Inside a wooden rail 20 mm thick, an 8 mm steel stud runs lengthwise and is drawn tight by an M6 x 10 cone-point set screw, which pushes on it from below at right angles. This part gives the screw its thread and passes the stud's pull, about 1,000 N, into the wood along the grain. It goes in through a bore from the rail's underside. The stud's axis is the datum: the underside is at least 12.5 mm below it and the top edge 12.5 mm above. When tight, the screw's tip stands 2.25 mm below the datum. The table is used indoors, and 4,000 pieces a year are needed.

Wood holds a thread poorly in end grain, so the thread goes into steel and the wood only takes pressure. I turn the part from 12 mm free-cutting bright bar, 19 mm long, with 0.5 mm chamfers, and zinc-plate it. In a 20 mm rail that diameter still leaves almost 4 mm of wood on each side.

An 8.2 mm cross hole lets the stud slide. Below the stud's axis the body is 12 mm long, which gives nearly 8 mm of M6 thread and ends at least 0.5 mm inside the rail's underside. Above it 7 mm is enough, as no thread is needed there.

Less the cross hole, the bearing area is 12 x 19 - 53 = 175 mm², so 1,000 N presses on the wood with about 6 MPa.

The part in CadQuery (millimetres):

```python
"""Cross dowel. The stud passes along x; the set screw's thread comes up from below."""

import cadquery as cq

STUD_D = 8
CHAMFER = 0.5
FIT = 0.2  # studs and cross dowels are bright bar in drilled holes
CROSS_D = 12
CROSS_ABOVE = 7
CROSS_BELOW = 12
SET_D = 6

stud_hole = cq.Workplane("YZ").circle((STUD_D + FIT) / 2).extrude(CROSS_D, both=True)
set_hole = cq.Workplane("XY").circle(SET_D / 2).extrude(-CROSS_BELOW)

result = (
    cq.Workplane("XY")
    .workplane(offset=-CROSS_BELOW)
    .circle(CROSS_D / 2)
    .extrude(CROSS_BELOW + CROSS_ABOVE)
    .edges("%CIRCLE")
    .chamfer(CHAMFER)
    .cut(stud_hole)
    .cut(set_hole)
)
```
